- Gives a 3.7 kg robot vacuum its grip on hard floors, carpet and door sills.
- Sits on a rigid wheel. Datum: the wheel's axis and its inner edge, z = 0. The channel floor is 59 mm across from z = 1.4 to 14.5; the edges on both sides are 62 mm across. Four keys stand on the floor, 0.8 mm high, 2.7 mm wide at the foot and 2.4 mm at the top.
- Rolling diameter about 70 mm.
- A fixed fender stands at 37.4 mm radius, and a fixed plate at z = −1.
- Carries 16 N and pushes with up to 18 N, both ways. It must stay on without glue.
- Dust, hair, damp floors; indoor temperatures.
- 400,000 needed a year.

Grip and a glueless fit both call for a soft, stretchy ring: TPE of 50 Shore A, injection moulded.

The bore is 57.7 mm, 2% under the channel, so the tyre holds itself down once stretched on. Its thicker middle fills the channel between the wheel's edges and can't walk off sideways, and four grooves fit the keys. Stretched, it grows from 70 to about 71 mm and still clears the fender by at least 1.8 mm.

The tread has two rows of 20 lugs, 2.4 mm high, to bite on carpet and sill edges. One row alone would leave gaps of about 7 mm between lug tips and rumble on hard floors. The rows are half a pitch apart, so a lug follows every 5.5 mm.

The mould parts between the rows, so each row draws straight out of its own half. The lugs taper from about 6.3 mm at the root to 3.9 mm at the tip.

The part in CadQuery (millimetres):

```python
"""Tyre. 50 Shore A; two rows of lugs, half a pitch apart."""

import cadquery as cq

TYRE_D = 70
TYRE_W = 16
SHOULDER_R = 1.2
LUGS, LUG_H, LUG_ROOT, LUG_TIP = 20, 2.4, 6.4, 3.8
MARKS, MARK_D, MARK_PIP_D, MARK_R = 5, 2.6, 1, 32.9  # ring-shaped ejector marks on the tyre's side
DISC_D = 62
DISC_EDGE = 1.5
RIM_D, BEAD_D, BEAD_W = 59, DISC_D, 1.4  # the tyre's channel
TYRE_BORE = 57.7  # moulded 2 % under the channel and stretched on
KEYS, KEY_W, KEY_H = 4, 3, 0.8


tip, root, rim = TYRE_D / 2, TYRE_D / 2 - LUG_H, TYRE_BORE / 2

tyre = cq.Workplane("XY").circle(root).extrude(TYRE_W)
for z, start in ((TYRE_W / 2, 0), (0, 180 / LUGS)):
    lug = (
        cq.Workplane("XY", origin=(root, 0, z))
        .polyline([(-0.3, -LUG_ROOT / 2), (LUG_H + 0.1, -LUG_TIP / 2), (LUG_H + 0.1, LUG_TIP / 2), (-0.3, LUG_ROOT / 2)])
        .close()
        .extrude(TYRE_W / 2)
    )
    for i in range(LUGS):
        tyre = tyre.union(lug.rotate((0, 0, 0), (0, 0, 1), start + i * 360 / LUGS))

section = (
    cq.Workplane("XZ")
    .polyline([(BEAD_D / 2, 0), (tip - 0.15, 0), (tip, TYRE_W / 2), (tip - 0.15, TYRE_W), (DISC_D / 2, TYRE_W),
               (DISC_D / 2, TYRE_W - DISC_EDGE + 0.1), (rim, TYRE_W - DISC_EDGE), (rim, BEAD_W), (BEAD_D / 2, BEAD_W - 0.1)])
    .close()
    .revolve(360, (0, 0, 0), (0, 1, 0))
    .edges(cq.selectors.RadiusNthSelector(-2))
    .fillet(SHOULDER_R)
)
tyre = tyre.intersect(section)

key = (
    cq.Workplane("XY", origin=(RIM_D / 2, 0, 0))
    .polyline([(-1, -KEY_W / 2), (KEY_H, 0.3 - KEY_W / 2), (KEY_H, KEY_W / 2 - 0.3), (-1, KEY_W / 2)])
    .close()
    .extrude(TYRE_W)
)
for i in range(KEYS):
    tyre = tyre.cut(key.rotate((0, 0, 0), (0, 0, 1), i * 360 / KEYS))

marks = (
    cq.Workplane("XY", origin=(0, 0, TYRE_W))
    .polarArray(MARK_R, 0, 360, MARKS)
    .circle(MARK_D / 2)
    .circle(MARK_PIP_D / 2)
    .extrude(-0.3)
)
result = tyre.cut(marks)
```
